The connector box on a robot's base is closed by two plates side by side. This one covers the larger part and carries a circuit board on its inner face, so that board and cover come off together.

Measure from the centre of the box's rim, x along its long side. The rim is 340 × 216 mm outside, with a 12 mm wall and a 12 mm bridge across it at x = 20, where the two plates meet. M5 threads for this plate are at x 0 and −140, y ±102.

The board is 140 × 166 mm. It stands on six M3 standoffs with 4 mm studs, at x −136 and −8, y 0 and ±77. The joint is closed with sealant and must keep out dust and water jets. Ten a year.

The cover has to lie flat on a bead of sealant and hold six small threads. A plain plate does both: S235, 4 mm thick, laser cut, then drilled, tapped and painted.

The standoffs' studs are 4 mm long, so at this thickness they fill their threads and stay flush outside. M3 in 4 mm gives eight turns, which is ample for a bare board. Thinner sheet would let the studs stick out and would also bow between the screws.

The plate measures 189.5 × 216 mm with 6 mm corners. It ends at x = 19.75, on the middle of the bridge, and leaves a narrow seam to its neighbour with solid metal behind it for the sealant. Four 5.5 mm holes match the rim's M5 threads. The M3 holes go right through; sealant on the studs has to close them.

The model, in FreeCAD:

```python
"""Board cover."""

import FreeCAD as App
import Part
from FreeCAD import Vector

CLEAR = {3: 3.4, 4: 4.5, 5: 5.5, 6: 6.6, 8: 9, 10: 11, 12: 13.5, 16: 17.5, 20: 22, 24: 26}


def corners(a, b, x=0, y=0):
    return [(x + i * a, y + j * b) for i, j in ((1, 1), (-1, 1), (-1, -1), (1, -1))]


BOX_W = 340
BOX_H = 216
BOX_PLATE_T = 4
BOX_SPLIT = 20
BOARD_COVER_SCREWS = corners(70, BOX_H / 2 - 6, -70)
BOARD_W = 140
BOARD_H = 166
BOARD_Y = -72
BOARD_HOLES = [(side * (BOARD_W / 2 - 6), row * (BOARD_H / 2 - 6)) for side in (1, -1) for row in (1, 0, -1)]

length = BOX_W / 2 + BOX_SPLIT - 0.5
part = Part.makeBox(length, BOX_H, BOX_PLATE_T, Vector((BOX_SPLIT - BOX_W / 2) / 2 - length / 2, -BOX_H / 2, 0))
part = part.makeFillet(6, [e for e in part.Edges if abs(e.BoundBox.ZLength - BOX_PLATE_T) < 0.01])

holes = [Part.makeCylinder(CLEAR[5] / 2, BOX_PLATE_T + 2, Vector(x, y, -1)) for x, y in BOARD_COVER_SCREWS]
# board standoffs, M3
holes += [Part.makeCylinder(3 / 2, BOX_PLATE_T + 2, Vector(BOARD_Y + x, y, -1)) for x, y in BOARD_HOLES]

result = part.cut(holes)
Part.show(result)
```
